- Job: close the step between a cabinet and the narrower neck on top of it.
- Datum: cabinet centre, x right, y rear.
- Below: the cabinet wall, 600 x 520 outside with 40 mm corners. Above: the neck wall, 520 x 430 outside.
- It lies on a flat steel plate, x ±285, y -165 to 235, with M5 threads at (±195, ±148).
- These stand up from that plate and must pass: two bearing stands, x 156 to 194 on each side, y -102 to 102; screw heads out to (143, 175); cable glands of radius 11 at (-212, 0) and (-212, -70); screw heads at (-181, ±113).
- The plate's own opening, x ±110, y -100 to 195, must stay free.
- It carries the cabinet with its doors, about 16 kg.
- 300 a year, indoors.

Sheet of 1.5 mm is enough, though the cabinet's 160 N come in at the wall, outside the flat plate: 15 mm at the sides, 25 at the rear and 95 at the front. If the two sides alone carry them, each bends 370 mm of sheet with 80 N x 15 mm = 1200 N mm. That is 1200 / (370 x 1.5² / 6) = 9 MPa in this piece, where DC01 yields at 140 at least. I cut it by laser from DC01 to the cabinet's outline, 600 x 520 with 40 mm corners, so its edge can be welded to the wall all round.

The obstacles form a wide group in the middle and a narrower one toward the rear. One rectangle round everything would cut away the sheet beside the rear group for nothing. I merge two: 450 x 250 about the centre, and 300 x 325 shifted 37.5 to the rear. The glands clear the edge by 2 mm.

The four 5.5 mm holes lie inside the neck, so the screws go in from above and stay out of sight.

The model, in FreeCAD:

```python
"""Shoulder."""

import FreeCAD as App
import Part
from FreeCAD import Vector

BOTH = (-1, 1)


def corners(x, y):
    return [(i * x, j * y) for i in BOTH for j in BOTH]


def rounded_box(width, depth, height, radius, middle=0, z=0):
    box = Part.makeBox(width, depth, height, Vector(-width / 2, middle - depth / 2, z))
    upright = [e for e in box.Edges if e.BoundBox.ZLength > height / 2]
    return box.makeFillet(radius, upright)


CLEAR = {3: 3.4, 4: 4.5, 5: 5.5, 6: 6.6, 8: 9, 10: 11}
SHEET = 1.5
CAB_W = 600
CAB_D = 520
CAB_R = 40
SHOULDER_OPENINGS = [(450, 250, 0), (300, 325, 37.5)]  # width, depth, middle
SHOULDER_HOLES = corners(195, 148)

shoulder = rounded_box(CAB_W, CAB_D, SHEET, CAB_R)
for width, depth, middle in SHOULDER_OPENINGS:
    shoulder = shoulder.cut(rounded_box(width, depth, SHEET + 2, 10, middle, -1))
for x, y in SHOULDER_HOLES:
    shoulder = shoulder.cut(Part.makeCylinder(CLEAR[5] / 2, SHEET + 2, Vector(x, y, -1)))

result = shoulder.removeSplitter()
Part.show(result)
```
